Design the outer link of a robot hand's little finger, which carries the fingertip. From the middle joint's axis, x runs to the tip and z to the gripping side. The joint sits in a channel 11 mm wide whose cheeks reach x 7. It turns on a bronze bush 4 mm across and 10.8 mm long, which is fast in this link. A torsion spring, 6 mm across and 6.3 mm long, surrounds the bush and rests a 5 mm leg on the link at 31° to x.

A 2 mm thick bar with an eye of 2.1 mm radius pulls a pin 2 mm across and 8 mm long, centred in the link at (3.2, 5.1). It pulls with 90 N at full tip force and about 180 N if the servo stalls. The fingertip's rear face, 15 mm wide and 12.8 mm deep, has its gripping edge at (25, 9) and tilts up 8°. Its 2 mm thick tongue reaches 10 mm back and takes a 2 mm cross pin at (21.6, 0.6). Two thin wires follow the back. 50 a year.

Spring room, bar slot, tongue pocket and wire clip all meet in one small body, which suits sintered PA12 at 50 a year. Printed holes come out small, so the bush and pin holes are reamed in a jig.

Between the cheeks the link is a tongue 10 mm wide. The spring takes the middle 6.8 mm, leaving a 1.6 mm wall at each side for the bush. The bar runs in a 2.5 mm slot. Its pin bears on about 5.5 mm of nylon in all, which gives 180 / (5.5 × 2) = 16 MPa at a stall. I keep the tongue square there, with only 1 mm edge radii, so that the pin has 1.5 mm of nylon over it along its length. A rounder section would thin that wall at the ends.

Past the cheeks the body widens to nearly 15 mm to meet the fingertip, and ends in a face at the same 8° tilt. A clip under the back holds the wires.

CAD program (CadQuery, mm):

```python
"""Short distal link."""

import math
import cadquery as cq

PIN_D = 2
PRESS = 0.02
PIN_FIT_D = PIN_D - PRESS
BUSH_D = 4
PRINT_PLAY = 0.25
DISTAL_SHORT = 25
LUG_R = 6
LUG_ANGLE = 58
BAR_T = 2
TONGUE = 10
CLIP_R, CLIP_BORE, CLIP_MOUTH, CLIP_L, CLIP_LIFT = 1.7, 1.5, 0.7, 5, 1  # clips on the finger's back; the two soft wires go in one by one
DISTAL_CLIP_X = 14
HUB_R, ROOT_TOP, ROOT_END, ROOT_R = 3.5, 7.6, 8.5, 4.5
LUG_END, LUG_EDGE_R = 4.5, 1  # between the cheeks the tongue is square, so that the bar's pin has its full wall from end to end
DISTAL_NECK, SHOULDER_X = (11.4, -3.5, 7.6), 10.3  # width, back and top of the step between tongue and body
DISTAL_ROWS = [(0, 13.2, -3.8, 7.7), (0.25, 13.6, -3.8, 7.9), (0.5, 14, -3.8, 8.1), (0.75, 14.4, -3.8, 8.4), (1, 14.8, -3.6, 9.1)]  # share, width, back, top
DISTAL_WINDOW, DISTAL_SLOT = (12, 7.5, 2.5), (9.8, 3.6, 5)  # window: length, width, floor; slot: x of its front end, width, floor
TIP_Z = 9
TIP_BEND = 8
STRUT = [(-10, -3.4, 1.2), (-7, -3.4), (-6.4, -1.2, 1), (0, -1.2), (0, -2.8), (9, -2.8, 1), (9, -7.6, 1), (0, -10), (-10, -10, 1.5)]
STRUT_PIN = (-4.5, -7.8)
SPRING_WIRE = 0.6
SPRING_R = 2.7
SPRING_LEGS = (8, 5)
SPRING_SEAT = 31.2
SPRING_ROOM = (6.8, 3.5)


def polar(r, angle, centre=(0, 0)):
    return (centre[0] + r * math.cos(math.radians(angle)), centre[1] + r * math.sin(math.radians(angle)))


def turned(point, angle):
    p = complex(*point) * complex(*polar(1, angle))
    return (p.real, p.imag)


def heading(a, b):
    return math.degrees(math.atan2(b[1] - a[1], b[0] - a[0]))


def across(point, y):
    return (point[0], y, point[1])


def outline(plane, corners, inset=0):
    """A polygon of corners (x, y) or (x, y, radius), moved inward by inset."""
    points = [complex(*c[:2]) for c in corners]
    way = math.copysign(1, sum((a.conjugate() * b).imag for a, b in zip(points, points[1:] + points[:1])))
    along = [(b - a) / abs(b - a) for a, b in zip(points, points[1:] + points[:1])]
    bends = []  # where each corner's rounding starts and ends
    for p, corner, u, v in zip(points, corners, along[-1:] + along, along):
        turn = u.conjugate() * v
        p += inset * way * 1j * (u + v) / (1 + turn.real)
        r = max(corner[2] - inset, 0.3) if len(corner) > 2 else 0
        trim = r * abs(turn.imag) / (1 + turn.real)
        a, b = p - trim * u, p + trim * v
        bends.append(((a.real, a.imag), (b.real, b.imag), r))
    profile = plane.moveTo(*bends[-1][1])
    for a, b, r in bends:
        profile = profile.lineTo(*a)
        if r:
            profile = profile.tangentArcPoint(b, relative=False)
    return profile.close()


def web(*circles):
    """Circles (centre, radius), given anticlockwise, and what lies between their tangents."""
    corners = []
    for (a, ra), (b, rb) in zip(circles, circles[1:] + circles[:1]):
        normal = heading(a, b) - math.degrees(math.acos((ra - rb) / math.dist(a, b)))
        corners += [polar(ra, normal, a), polar(rb, normal, b)]
    profile = cq.Workplane("XZ").moveTo(*corners[0])
    for b, c in zip(corners[1::2], corners[2::2] + corners[:1]):
        profile = profile.lineTo(*b).tangentArcPoint(c, relative=False)
    return profile.close()


def section(x, width, back, top, top_r, back_r):
    """A digit's rounded cross-section at x."""
    half = width / 2
    return outline(
        cq.Workplane("YZ", origin=(x, 0, 0)),
        [(-half, back, back_r), (half, back, back_r), (half, top, top_r), (-half, top, top_r)],
    )


LUG = polar(LUG_R, LUG_ANGLE)


def lead_clip(at):
    """It hangs under a link's back, round a pair of wires that run along x."""
    mouth = cq.Workplane("YZ", origin=at).moveTo(0, -CLIP_R).rect(CLIP_MOUTH, 2 * CLIP_R).extrude(CLIP_L, both=True)
    return (
        cq.Workplane("YZ", origin=at)
        .moveTo(-CLIP_R, CLIP_R)
        .lineTo(-CLIP_R, 0)
        .threePointArc((0, -CLIP_R), (CLIP_R, 0))
        .lineTo(CLIP_R, CLIP_R)
        .close()
        .moveTo(0, 0)
        .circle(CLIP_BORE / 2)
        .extrude(CLIP_L / 2, both=True)
        .cut(mouth)
    )


def spring_room(seat):
    """What a nylon link leaves open for the spring, whose short leg lies at that angle."""
    (width, r), floor, leg = SPRING_ROOM, SPRING_R + SPRING_WIRE / 2, SPRING_LEGS[1] + 1
    back = [(-2 * r, -2 * r), (r / 2, -2 * r), (r / 2, 0), (0, r), (-2 * r, r)]
    front = [turned(p, seat) for p in ((0, -floor), (leg, -floor), (leg, 2 - floor))] + [(0, r)]
    room = cq.Sketch().circle(r).polygon(back + back[:1]).polygon(front + front[:1]).clean()
    return cq.Workplane("XZ").placeSketch(room).extrude(width / 2, both=True)


DISTAL_CLIP = (DISTAL_CLIP_X, 0, DISTAL_ROWS[1][2] - CLIP_LIFT)

length = DISTAL_SHORT

end, (window, window_w, window_floor), (slot, slot_w, slot_floor) = length + 3, DISTAL_WINDOW, DISTAL_SLOT

# the fingertip's frame, seen from the side
tip = cq.Workplane(cq.Plane(origin=(length, 0, TIP_Z), xDir=across(polar(1, TIP_BEND), 0), normal=(0, -1, 0)))

# tongue, neck and body
tongue = cq.Solid.makeLoft(
    [
        section(x, TONGUE, -HUB_R, ROOT_TOP, r, 1.5).val()
        for x, r in ((-HUB_R - 1, LUG_EDGE_R), (LUG_END, LUG_EDGE_R), (ROOT_END, ROOT_R))
    ],
    True,
)
side = web(((0, 0), HUB_R - 0.1), ((ROOT_END + 2, 0), HUB_R - 0.3), ((ROOT_END + 2, 6), 3), (LUG, 2.6))
neck = section(ROOT_END, *DISTAL_NECK, 5.2, 4).extrude(SHOULDER_X - ROOT_END)
body = cq.Solid.makeLoft(
    [
        section(SHOULDER_X + share * (end - SHOULDER_X), width, back, top, 5.2, 4).val()
        for share, width, back, top in DISTAL_ROWS
    ]
)
link = (
    cq.Workplane(obj=tongue)
    .intersect(side.extrude(TONGUE, both=True))
    .union(neck)
    .union(cq.Workplane(obj=body))
    .union(lead_clip(DISTAL_CLIP))
)

# the tip's end face, and room for the spring and the bar
link = link.cut(tip.moveTo(5, -7.5).rect(10, 25).extrude(10, both=True))
link = link.cut(spring_room(SPRING_SEAT))
link = link.cut(
    cq.Workplane("XY").box(12, BAR_T + 2 * PRINT_PLAY, 11, centered=(False, True, False)).translate((-5, 0, -1))
)

# slot and window
link = link.cut(cq.Workplane("XY", origin=(slot - 2, 0, slot_floor)).slot2D(4, slot_w).extrude(10))
link = link.cut(cq.Workplane("XY", origin=(length, 0, window_floor)).slot2D(2 * window, window_w).extrude(10))

# the strut and the pins
link = link.cut(outline(tip, STRUT, -PRINT_PLAY).extrude((BAR_T + PRINT_PLAY) / 2, both=True))
link = link.cut(cq.Workplane("XZ").circle(BUSH_D / 2).extrude(TONGUE, both=True))
link = link.cut(cq.Workplane("XZ").moveTo(*LUG).circle(PIN_FIT_D / 2).extrude(TONGUE, both=True))
link = link.cut(tip.moveTo(*STRUT_PIN).circle(PIN_FIT_D / 2).extrude(DISTAL_ROWS[-1][1] / 2, both=True))

result = link
```
